This part closes the sawn end of an open fibre channel. Heights are from the channel's underside, widths about its centreline.

The channel is 100 mm high and 125 mm wide outside at 16.4 mm up, where R16.4 corners meet walls leaning out 1.5°. Four T-slot rails, 25 mm wide with 12 mm mouths, end flush with the cut. Two are underneath at ±27 mm, their faces 13 mm down; two are at the sides, 75.9 mm up, with upright faces 156.1 mm apart. Each holds a loose M5 T-head screw and hand nut. A lid snaps over 4 mm beads atop the walls; its ribs sit at ±32.5 mm.

It must slide on and off along the channel with the screws in place. Cords may push its middle outward with 50 N. Indoors at -25 to +60 °C, it must be UL 94 V-0. We need 20,000 a year.

Four screws already standing in the rails, and one direction of fitting, call for four forks with slots open toward the channel. The slots, 7 mm wide at the round end, pass an M5 shank.

All of it then points one way, so at this volume it is a single injection moulding without slides. The material is polycarbonate, in a grade rated V-0 at the lip's 1.2 mm or thinner. Rigid PVC suits the flame class too, but at 60 °C the full 50 N overloads it. Roughly 0.4 N·m then bends the 18 × 2.4 mm root of each side fork to about 23 MPa, nearly twice the 12 MPa that is safe in PVC so warm. Polycarbonate bears about 25 MPa at that heat.

The plate is 2.2 mm thick and smooth where cords touch it. A 4.5 mm lip runs outside the wall with 0.4 mm of play, clear of the rails. The side forks stand 156.9 mm apart and have lead-ins at their tips. Notches at the top and sides are for the lid.

An outward push opens the corners between plate and forks. The rail's end seats there, so the radius is only 0.2 mm. A pair of tapered ribs, 8.2 mm over the roots, braces each corner from inside the 12 mm rail mouth.

The part in CadQuery (millimetres):

```python
"""End cap. The inner face lies on z = 0, where the mould parts; the channel is toward -z.

y = 0 is the outer face of the floor forks, 15.4 mm below the channel's underside.
"""

import cadquery as cq
from math import cos, radians, tan

HEIGHT, DEPTH = 115.8, 24.9  # over the forks
WALL = 2.2  # a little over 2, for V-0 polycarbonate to reach the prongs
DRAFT, LEAST_DRAFT = 1, 0.5  # the least on faces that are clamped
EDGE_R = 0.5  # round the outer face
CHANNEL_W, CHANNEL_WALL = 120, 2.5  # inside at the foot of the straight walls, and the thickest wall
LEAN = 1.5  # of each wall, outward; the faces of the side rails are upright
SIDE_RAIL_D, SIDE_RAIL_DROP = 14, 24.5  # off the wall, and under the top edge
FLOOR_RAIL_D, FLOOR_RAIL_PITCH = 13, 54
PLAY = 0.4  # inside the lip, and inside each side fork until its nut draws the wall out; the floor forks lie on their rails
CORNER_R = 18
EAR_H, EAR_R = 4, 2.5  # the rounded top corners, over the side notches
SIDE_NOTCH_H, SIDE_NOTCH_D = 4, 2.2
TOP_NOTCH_W, TOP_NOTCH_D, TOP_NOTCH_PITCH = 4, 3, 65
NOTCH_R = 0.8
TAB_W, TAB_R, BLEND_R = 18, 0.8, 3
FORK_T = 2.4  # at the root
FORK_STEP = 0.2  # a fork stands proud of its tab at the parting line
PRONG_R, MOUTH_R = 3.5, 0.8
SLOT_W, SLOT_L = 7, 15  # clears the ISO metric M5 shank of a T-head screw
SEAT_R = 0.2  # inside the corner, where the deburred end of the rail seats
PRONG_LEAD, PRONG_LEAD_L = 0.8, 2  # lead-in inside the side forks, which straddle the channel
LIP_H, LIP_R = 4.5, 1.5
LIP_T = 1.2
LIP_LEAD, LEAD_ANGLE = 0.5, 30  # lead-in on its inner edge
ROOT_R = PLAY  # under lips and ribs; it stays clear of the channel's end
RAIL_GAP = 26  # breaks the lip at each rail and leaves a short length between the floor rails
RIB_T, RIB_PITCH = 1.4, 6
RIB_H, RIB_L, RIB_R = 4.5, 12.5, 4.5  # they blend into the fork and taper to nothing just before the channel's wall
FORK_L = DEPTH - WALL
FLOOR_Y = FORK_T + FLOOR_RAIL_D - PLAY - LIP_T
PLATE_H = HEIGHT - FLOOR_Y
SIDE_Y = HEIGHT - SIDE_RAIL_DROP
SLOPE = tan(radians(LEAN))
CHANNEL_TOP_X = CHANNEL_W / 2 + CHANNEL_WALL + (PLATE_H - CORNER_R) * SLOPE
TOP_W = 2 * (CHANNEL_TOP_X + PLAY + LIP_T)
SPAN = 2 * (CHANNEL_TOP_X - SIDE_RAIL_DROP * SLOPE + SIDE_RAIL_D + PLAY + FORK_T)
SIDE_FORKS = [cq.Location((side * SPAN / 2, SIDE_Y, 0), (0, 0, 1), side * 90) for side in (1, -1)]
FLOOR_FORKS = [cq.Location((side * FLOOR_RAIL_PITCH / 2, 0, 0)) for side in (1, -1)]
FORKS = SIDE_FORKS + FLOOR_FORKS


def roots(part):
    """The edges where what was last added rises from the inner face."""
    level = [face for face in part.faces("|Z").vals() if abs(face.Center().z) < SEAT_R]
    inner_face = max(level, key=lambda face: face.Area())
    standing = [
        edge
        for face in part.faces().vals()
        if -DEPTH < face.Center().z < -ROOT_R
        for edge in face.Edges()
    ]
    return part.newObject([edge for edge in inner_face.Edges() if any(edge.isSame(other) for other in standing)])


def channel_outline(inset=0):
    top_y, foot_y = HEIGHT - inset, FLOOR_Y + inset
    top_x, foot_x = [TOP_W / 2 - (HEIGHT - y) * SLOPE - inset / cos(radians(LEAN)) for y in (top_y, foot_y)]
    return (
        cq.Sketch()
        .polygon([(-top_x, top_y), (-foot_x, foot_y), (foot_x, foot_y), (top_x, top_y), (-top_x, top_y)])
        .vertices("<Y")
        .fillet(CORNER_R - inset)
        .reset()
    )


def plate_outline(inset=0):
    tab_l = FLOOR_Y + CORNER_R
    floor_necks = cq.selectors.BoxSelector(
        (-FLOOR_RAIL_PITCH / 2 - TAB_W, FLOOR_Y - 1, -1), (FLOOR_RAIL_PITCH / 2 + TAB_W, FLOOR_Y + 1, 1)
    )
    side_necks = cq.selectors.BoxSelector((-TOP_W / 2, SIDE_Y - TAB_W, -1), (TOP_W / 2, SIDE_Y + TAB_W, 1))
    notch_y = HEIGHT - EAR_H - SIDE_NOTCH_H / 2
    notch_reach = SIDE_NOTCH_H / 2 + NOTCH_R
    notch_foot_x = TOP_W / 2 - SIDE_NOTCH_D + NOTCH_R
    notch_corners = cq.selectors.BoxSelector((-SPAN, notch_y - notch_reach, -1), (SPAN, notch_y + notch_reach, 1))
    notch_feet = cq.selectors.BoxSelector(
        (-notch_foot_x, notch_y - notch_reach, -1), (notch_foot_x, notch_y + notch_reach, 1)
    )
    top_mouths = cq.selectors.BoxSelector(
        (-TOP_NOTCH_PITCH / 2 - TOP_NOTCH_W, HEIGHT - NOTCH_R, -1),
        (TOP_NOTCH_PITCH / 2 + TOP_NOTCH_W, HEIGHT + NOTCH_R, 1),
    )
    return (
        channel_outline(inset)
        .vertices(">Y")
        .fillet(EAR_R - inset)
        .reset()
        # Tabs, blended into the plate
        .push([place * cq.Location((0, FORK_STEP + inset + tab_l / 2, 0)) for place in FORKS])
        .rect(TAB_W - 2 * inset, tab_l)
        .reset()
        .clean()
        .vertices("<Y or <X or >X")
        .fillet(TAB_R - inset)
        .reset()
        .vertices(floor_necks)
        .fillet(BLEND_R + inset)
        .reset()
        .vertices(side_necks)
        .fillet(BLEND_R + inset)
        .reset()
        # Side notches under the ears
        .push([(-TOP_W / 2, notch_y), (TOP_W / 2, notch_y)])
        .rect(2 * (SIDE_NOTCH_D + inset), SIDE_NOTCH_H + 2 * inset, mode="s")
        .reset()
        .vertices(notch_corners - notch_feet)
        .fillet(NOTCH_R - inset)
        .reset()
        .vertices(notch_feet)
        .fillet(NOTCH_R + inset)
        .reset()
        # Top notches
        .push([(-TOP_NOTCH_PITCH / 2, HEIGHT), (TOP_NOTCH_PITCH / 2, HEIGHT)])
        .slot(2 * TOP_NOTCH_D - TOP_NOTCH_W, TOP_NOTCH_W + 2 * inset, 90, mode="s")
        .reset()
        .vertices(top_mouths)
        .fillet(NOTCH_R - inset)
        .reset()
    )


def fork(lead_in):
    """The outer face lies on y = 0, the prongs point toward -z."""
    slot_centre = SLOT_L - SLOT_W / 2  # from the tips
    slot_z = slot_centre - FORK_L
    mouth_x = SLOT_W / 2 + slot_centre * tan(radians(DRAFT))
    tip_x = TAB_W / 2 - FORK_L * tan(radians(DRAFT))
    tip_y = FORK_T - FORK_L * tan(radians(LEAST_DRAFT))
    blade = (
        cq.Workplane("XZ")
        .moveTo(-TAB_W / 2, 0)
        .lineTo(-tip_x, -FORK_L)
        .lineTo(-mouth_x, -FORK_L)
        .lineTo(-SLOT_W / 2, slot_z)
        .threePointArc((0, slot_z + SLOT_W / 2), (SLOT_W / 2, slot_z))
        .lineTo(mouth_x, -FORK_L)
        .lineTo(tip_x, -FORK_L)
        .lineTo(TAB_W / 2, 0)
        .close()
        .extrude(-FORK_T)
    )
    blade = blade.edges("|Y").edges("<Z").edges("<<X[1] or >>X[1]").fillet(MOUTH_R)
    blade = blade.edges("|Y").edges("<Z").edges("<X or >X").fillet(PRONG_R)
    side_view = (
        cq.Workplane("YZ")
        .polyline([(0, 0), (FORK_T, 0), (tip_y, -FORK_L), (FORK_T - tip_y, -FORK_L)])
        .close()
        .extrude(TAB_W, both=True)
    )
    part = blade.intersect(side_view)
    if lead_in:
        part = part.cut(
            cq.Workplane("YZ")
            .polyline([(tip_y - PRONG_LEAD, -FORK_L), (FORK_T, -FORK_L), (FORK_T, PRONG_LEAD_L - FORK_L)])
            .close()
            .extrude(TAB_W, both=True)
        )
    return part.val()


def rib():
    """Placed like the fork; its back is sunk in the fork."""
    back, height = FORK_T - SEAT_R, FORK_L - SLOT_L
    # Side view: a taper, with a cove up the fork
    profile = (
        cq.Sketch()
        .polygon(
            [
                (back - FORK_T / 2, 0),
                (back - FORK_T / 2, -height),
                (back, -height),
                (back, -RIB_H),
                (FORK_T + RIB_L, 0),
                (back - FORK_T / 2, 0),
            ]
        )
        .vertices(cq.selectors.NearestToPointSelector((back, -RIB_H, 0)))
        .fillet(RIB_R)
        .reset()
    )
    # Section: drafted flanks with round roots
    crest_x = RIB_T / 2 - height * tan(radians(LEAST_DRAFT))
    section = (
        cq.Sketch()
        .polygon(
            [
                (-RIB_PITCH / 2, 0),
                (-RIB_T / 2, 0),
                (-crest_x, -height),
                (crest_x, -height),
                (RIB_T / 2, 0),
                (RIB_PITCH / 2, 0),
                (RIB_PITCH / 2, WALL),
                (-RIB_PITCH / 2, WALL),
                (-RIB_PITCH / 2, 0),
            ]
        )
        .vertices(cq.selectors.BoxSelector((-RIB_T, -1, -1), (RIB_T, 1, 1)))
        .fillet(ROOT_R)
        .reset()
    )
    return (
        cq.Workplane("YZ")
        .placeSketch(profile)
        .extrude(RIB_T, both=True)
        .intersect(cq.Workplane("XZ").placeSketch(section).extrude(-(FORK_T + RIB_L)))
        .val()
    )


def lips():
    foot = cq.Workplane("XY", origin=(0, 0, -LIP_H))
    inside = foot.placeSketch(channel_outline(LIP_T - LIP_H * tan(radians(DRAFT)))).extrude(LIP_H, taper=DRAFT)
    # Lead-in
    lead_in = foot.placeSketch(channel_outline(LIP_T - LIP_LEAD)).extrude(LIP_H, taper=LEAD_ANGLE)
    band = (
        cq.Workplane("XY")
        .placeSketch(channel_outline())
        .extrude(-LIP_H, taper=DRAFT)
        .cut(inside)
        .cut(lead_in)
    )
    # The lengths between the rails, with rounded ends
    middle = (
        cq.Workplane("XY")
        .moveTo(0, FLOOR_Y)
        .rect(FLOOR_RAIL_PITCH - RAIL_GAP, CORNER_R)
        .extrude(-LIP_H, taper=DRAFT)
        .faces("<Z")
        .edges("<X or >X")
        .fillet(LIP_R)
    )
    corner_x = (FLOOR_RAIL_PITCH + RAIL_GAP) / 2
    corner = (
        cq.Workplane("XY")
        .moveTo(corner_x, 0)
        .rect(SPAN / 2 - corner_x, SIDE_Y - RAIL_GAP / 2, centered=False)
        .extrude(-LIP_H, taper=DRAFT)
        .faces("<Z")
        .edges("<X or >Y")
        .fillet(LIP_R)
    )
    return [band.intersect(length) for length in (middle, corner, corner.mirror("YZ"))]


cap = (
    cq.Workplane("XY")
    .placeSketch(
        plate_outline(),
        plate_outline(WALL * tan(radians(DRAFT))).moved(cq.Location((0, 0, WALL))),
    )
    .loft(ruled=True)
    .faces(">Z")
    .edges()
    .fillet(EDGE_R)
)
for lip in lips():
    cap = cap.union(lip)
cap = roots(cap).fillet(ROOT_R)

side_fork, floor_fork = fork(lead_in=True), fork(lead_in=False)
for place in SIDE_FORKS:
    cap = cap.union(cq.Workplane(obj=side_fork.moved(place)))
for place in FLOOR_FORKS:
    cap = cap.union(cq.Workplane(obj=floor_fork.moved(place)))
cap = roots(cap).fillet(SEAT_R)

one_rib = rib()
for place in FORKS:
    for side in (1, -1):
        cap = cap.union(cq.Workplane(obj=one_rib.moved(place * cq.Location((side * RIB_PITCH / 2, 0, 0)))))

result = cap
```
